Until a fibre plug is used, its polished tip must stay clean and untouched. Design the cover for one plug.

From the plug's nose face: the ferrule, 1.249 mm in diameter, stands out 1.8 mm. Its last 0.4 mm is bevelled, down to an end face 0.75 mm across. Round it is a bore of 3.1 mm, narrowing to 3.04 mm at its floor, 3.35 mm deep. The floor has a 2.3 mm hole in it, through which the ferrule's metal holder stands 0.2 mm proud, 1.9 mm across at its face and widening backward at 30° a side. A second plug sits 6.25 mm to the side with a cover of its own.

It is pulled off with finger and thumb, must not fall off in the bag, and must never touch the tip's end or scratch the ceramic. Volume is 800,000 a year, and it's thrown away or kept in a pocket.

Soft polyethylene (LDPE) won't mark the ceramic, is cheap and moulds easily.

The stem goes down the nose bore and its rim seats on the floor, which sets the depth. The blind bore is 6.1 mm deep, so its end stays 0.95 mm clear of the tip. At 1.45 mm it also clears the ferrule's sides. Only three small ribs touch them, on a 1.15 mm circle, so each is pressed by 0.05 mm: a light grip that doesn't depend on a close bore. The ferrule's bevel spreads them as it enters, and its end face passes 0.2 mm inside them. The mouth is chamfered 0.5 mm, which guides the ferrule in and clears the holder.

The stem is 2.9 mm at the rim and widens toward the head with its draft. The head is 4.2 mm across and 1.2 mm thick, and leaves 2 mm to its neighbour. The mould parts at the head's rim, and the half that forms the stem carries the pin.

The part in FreeCAD (millimetres):

```python
"""Dust cap."""

from math import cos, radians, sin, tan

import FreeCAD as App
import Part
from FreeCAD import Vector

DRAFT = 0.5
TAPER = 2 * tan(radians(DRAFT))  # on a diameter
NOSE_L = 3.35
CAP_OUT, CAP_D, CAP_HEAD_D, CAP_HEAD_L, CAP_R = 4.3, 2.9, 4.2, 1.2, 0.5
CAP_BORE, CAP_BORE_L, CAP_LEAD = 1.45, 6.1, 0.5  # its rim seats on the floor of the nose bore, round the holder
CAP_GRIP_D, CAP_RIB_R, CAP_RIB_L = 1.15, 0.2, 3.0  # three ribs grip the ferrule

X = Vector(1, 0, 0)

head, floor = CAP_HEAD_L - CAP_OUT, NOSE_L - CAP_BORE_L
cap = Part.makeCylinder(CAP_HEAD_D / 2, CAP_HEAD_L, Vector(-CAP_OUT, 0, 0), X)
cap = cap.makeFillet(CAP_R, [e for e in cap.Edges if e.BoundBox.XMax < -CAP_OUT + 0.01])
cap = cap.fuse(Part.makeCone((CAP_D + TAPER * (NOSE_L - head)) / 2, CAP_D / 2, NOSE_L - head, Vector(head, 0, 0), X))
cap = cap.cut(Part.makeCylinder(CAP_BORE / 2, CAP_BORE_L, Vector(floor, 0, 0), X))
cap = cap.cut(Part.makeCone(CAP_BORE / 2, CAP_BORE / 2 + CAP_LEAD, CAP_LEAD, Vector(NOSE_L - CAP_LEAD, 0, 0), X))

ribs = []
for angle in (0, 120, 240):
    r, a = CAP_GRIP_D / 2 + CAP_RIB_R, radians(angle)
    ribs.append(Part.makeCylinder(CAP_RIB_R, CAP_RIB_L, Vector(floor, r * cos(a), r * sin(a)), X))

result = cap.multiFuse(ribs).removeSplitter()
Part.show(result)
```
